Design the arm that holds a wire spool beside a welding robot's turntable and leads the wire into its conduit; 1,200 a year, painted, within reach of people's hands. From the centre of the turntable's vertical pad (four M10, 100 wide by 60 high), the spool's spindle sits 79 mm to the rear and 211 mm up, on three M8 screws on a 30 mm circle round a moulding stub that needs a 10 mm clearance, and the conduit's M16 coupling stands 261 mm to the rear, 369 mm up and 78 mm outboard of the bracket's pad-side plane, pointing up and 20° rearward. The spool weighs up to 15 kg, centred about 60 mm out, inside a guard 328 mm across and 112 mm deep, and turning adds 50 N along the spindle.

Pad and spindle lie on a line about 20° off vertical, so I use one straight strip at that lean, 150 mm wide, in 5 mm steel. At its top it bends outward over the guard into a 116 mm shelf for the conduit coupling, and a second bend turns down a 28 mm lip that stiffens the shelf's edge.

The strip is worst loaded at the upper pad screws, 181 mm below the spindle. The moment is 150×0.06 + 50×0.181 = 18 N m. Across the lean the strip is 160 mm wide, less two 11 mm holes, so 18,000/(138×5²/6) = 31 MPa.

The top is widened to 246 mm, because the wire leaves the spool's rear side and should run straight into the coupling. The blank is laser-cut. Its outer edges are brushed to a 0.35 mm break for the hands that change spools, then it is powder coated. The lip's two lower corners are cut to a 5 mm radius in the blank, because square ones would each keep a sharp 5 mm edge through the sheet, right where those hands pass.

CAD program (build123d, mm):

```python
"""Spool bracket. It is too long to tumble, so its rim is brushed on both sides.

It is drawn from the top front corner of its pad side: x runs across the strip to the rear, y up along it and z outboard.
The centre of the turntable's pad is at (72.7, -436.5, 0) there, and as fitted y leans 20 degrees rearward.
SPOOL_PLATE and SPOOL_BRACKET_SCREWS are placed in the robot's frame: x to the rear, z up from the floor, -y outboard."""

import math
from typing import NamedTuple
from build123d import *

LEAN = 20
X, Y, Z = Vector(1, 0, 0), Vector(0, 1, 0), Vector(0, 0, 1)
EDGE_BREAK = 0.35  # on cut edges that a hand meets; on castings by hand where no cutter reaches
PITCH = {3: 0.5, 4: 0.7, 5: 0.8, 6: 1, 8: 1.25, 10: 1.5, 12: 1.75, 16: 1.5}  # M16 is the fine thread of a cable gland
CLEARANCE = {3: 3.4, 4: 4.5, 5: 5.5, 6: 6.6, 8: 9, 10: 11, 12: 13.5}
COUNTERBORE = {3: 6.5, 4: 8, 5: 10, 6: 11, 8: 15, 10: 18, 12: 20}


def seat(origin, out, across=None):
    """A place whose z points along out."""
    return Plane(origin, x_dir=across or (Y if abs(out.X) > 0.9 else X), z_dir=out).location


def point(place, x=0, y=0, z=0):
    return (place * Pos(x, y, z)).position


def way(place, direction=Z):
    return point(place, *direction) - place.position


def polar(r, angle):
    return r * math.cos(math.radians(angle)), r * math.sin(math.radians(angle))


def circle_of(d, count, first=0):
    return [polar(d / 2, first + 360 * k / count) for k in range(count)]


def grid(width, height, x=0, y=0):
    return [(x + i * width / 2, y + j * height / 2) for i, j in ((-1, -1), (1, -1), (1, 1), (-1, 1))]


def outline(corners, inset=0):
    """A face through corners (x, y, radius), counter-clockwise, drawn in by inset."""
    spots, ends, edges = [Vector(c[0], c[1]) for c in corners], [], []
    for k, corner in enumerate(corners):
        come, go = (spots[k] - spots[k - 1]).normalized(), (spots[(k + 1) % len(spots)] - spots[k]).normalized()
        turn = math.atan2(come.cross(go).Z, come.dot(go))
        tip = spots[k] + Z.cross(come + go).normalized() * (inset / math.cos(turn / 2))
        r = max(corner[2] - inset * math.copysign(1, turn), 1) if len(corner) > 2 and corner[2] else 0
        leg = r * abs(math.tan(turn / 2))
        ends.append((tip - come * leg, tip + (go - come).normalized() * (r / math.cos(turn / 2) - r), tip + go * leg) if r else (tip,))
    for k, arc in enumerate(ends):
        if (arc[0] - ends[k - 1][-1]).length > 1e-6:
            edges.append(Edge.make_line(ends[k - 1][-1], arc[0]))
        if len(arc) > 1:
            edges.append(Edge.make_three_point_arc(*arc))
    return Face(Wire(edges))


def prism(corners, plane, height, draft=0, edge=0, inset=0):
    """An outline raised from a plane, with draft and a rounded far edge."""
    far = plane.offset(height)
    with BuildPart() as part:
        if draft:
            loft([plane * outline(corners, inset), far * outline(corners, inset + abs(height) * math.tan(math.radians(draft)))], ruled=True)
        else:
            extrude(plane * outline(corners, inset), amount=height, dir=plane.z_dir)
        if edge:
            fillet(part.faces().sort_by(Axis(far.origin, far.z_dir * height))[-1].edges(), edge)
    return part.part


class Cut(NamedTuple):
    """A machined feature. A face, rim, pocket, groove or spot has its floor at the spots and clears depth above them;
    a drill, blind drill, ream, tap, port or bore has its mouth there and goes depth down."""
    name: str
    kind: str
    out: Vector
    spots: list
    size: object  # a diameter, or the floor as a face
    depth: float
    cored: float = 0  # the diameter that is open before


class Screws(NamedTuple):
    """A pattern of ISO 4762 screws. Their heads bear on the plane of place, and they pass through grip."""
    m: int
    length: float
    grip: float
    place: Location
    pattern: list = [(0, 0)]

    def spots(self, below=0):
        return [point(self.place, x, y, -below) for x, y in self.pattern]

    def holes(self):
        return Cut(f"holes for M{self.m}", "drill", way(self.place), self.spots(), CLEARANCE[self.m], self.grip + 0.5)

    def back_holes(self):
        return Cut(f"holes for M{self.m}", "drill", -way(self.place), self.spots(self.grip), CLEARANCE[self.m], self.grip + 0.5)

    def seats(self, above, d=None):
        return Cut(f"seats for M{self.m} heads", "spot", way(self.place), self.spots(), d or COUNTERBORE[self.m], above)

    def threads(self, depth=None):
        return Cut(f"M{self.m} threads", "tap", way(self.place), self.spots(self.grip), self.m, depth or math.ceil(self.length - self.grip + 2 * PITCH[self.m]))

    def at(self, place):
        return self._replace(place=place * self.place)


SPOOL_PAD_Y = -154
SPOOL_SHEET = 5
SPOOL_BRACKET_SCREWS = Screws(10, 20, SPOOL_SHEET, seat((0, SPOOL_PAD_Y - SPOOL_SHEET, 229), -Y), grid(100, 60))


def below(z):
    """All that lies under a face at z which is drafted both ways from the parting."""
    rise = z + 200 * math.tan(math.radians(1.1))
    return prism([(-200, z - 30), (200, z - 30), (200, rise), (0, z), (-200, rise)], Plane.YZ.offset(-250), 500)


class Sheet(NamedTuple):
    """A flat on z = 0. A flange, from x0 to x1 of span, folds up at y = 0 and again after each leg (outside lengths)."""
    thick: float
    corners: list
    holes: list = []  # (d, spots)
    windows: list = []  # outlines
    tapped: list = []  # (m, spots)
    span: tuple = ()
    legs: tuple = ()
    flange_holes: list = []  # (d, spots as x and z)

    def radius(self):
        return 1.25 * self.thick


def sheet_piece(sheet):
    t, r = sheet.thick, sheet.radius()
    with BuildPart() as piece:
        with BuildSketch():
            add(outline(sheet.corners))
            for window in sheet.windows:
                add(outline(window), mode=Mode.SUBTRACT)
            for d, spots in sheet.holes + sheet.tapped:
                with Locations(*spots):
                    Circle(d / 2, mode=Mode.SUBTRACT)
        extrude(amount=t)
        if sheet.legs:
            high, *lip = sheet.legs
            end = [(0, high, r + t), (-lip[0], high), (-lip[0], high - t), (-t, high - t, r)] if lip else [(0, high), (-t, high)]
            with BuildSketch(Plane.YZ.offset(sheet.span[0])):
                add(outline([(-r - t, 0), (0, 0, r + t), *end, (-t, t, r), (-r - t, t)]))
            extrude(amount=sheet.span[1] - sheet.span[0])
        for d, spots in sheet.flange_holes:
            with BuildSketch(Plane.XZ):
                with Locations(*spots):
                    Circle(d / 2)
            extrude(amount=t, mode=Mode.SUBTRACT)
    return piece.part


def seen_from(place, screws):
    """A screw pattern in the x and y of a place."""
    return [(round(spot.X, 2), round(spot.Y, 2)) for spot in screws.at(place.inverse()).spots()]


def clear_of(place, screws):
    return CLEARANCE[screws.m], seen_from(place, screws)


SPOOL_PLATE = seat((81, SPOOL_PAD_Y, 664), -Y) * Rot(0, 0, -LEAN)
STRIP, GUIDE_ARM, GUIDE_WIDE, GUIDE_LIP, SPOOL_DOWN, CONDUIT_AT = 150, 246, 116, 28, 211, (192, 78)
SPOOL = SPOOL_PLATE * Pos(STRIP / 2, -SPOOL_DOWN, SPOOL_SHEET)
GUARD_WALL = 3
GATE_RELIEF = 10  # a hole in the bracket clears the stub of the guard's sprue
LIP_CORNER = 5  # radius of the lip's free corners, which hands pass when they change spools
SPINDLE_SCREWS = Screws(8, 25, SPOOL_SHEET + GUARD_WALL, seat((0, 0, -SPOOL_SHEET), -Z), circle_of(30, 3, 90))
SPOOL_BRACKET = Sheet(SPOOL_SHEET, [(0, -497, 4), (30, -505, 4), (STRIP, -461, 4), (STRIP, -GUIDE_LIP, 3), (GUIDE_ARM, -GUIDE_LIP, 2), (GUIDE_ARM, -11.25), (0, -11.25)],
                      [clear_of(SPOOL_PLATE, SPOOL_BRACKET_SCREWS), clear_of(SPOOL_PLATE, SPINDLE_SCREWS.at(SPOOL)), (GATE_RELIEF, [(STRIP / 2, -SPOOL_DOWN)])],
                      span=(0, GUIDE_ARM), legs=(GUIDE_WIDE, GUIDE_LIP), flange_holes=[(16.5, [CONDUIT_AT])])

with BuildPart() as bracket:
    add(sheet_piece(SPOOL_BRACKET))
    fillet([edge for edge in bracket.edges().filter_by(Axis.Z) if (edge @ 0.5).Z > GUIDE_WIDE - SPOOL_SHEET], LIP_CORNER)
    sides = [face for face in bracket.faces() if all(abs(edge.length - SPOOL_SHEET) > 0.01 for edge in face.edges())]
    edges = [edge for face in sides for edge in face.outer_wire().edges()]
    chamfer([edge for edge in edges if edges.count(edge) == 1], EDGE_BREAK)

result = bracket.part
```
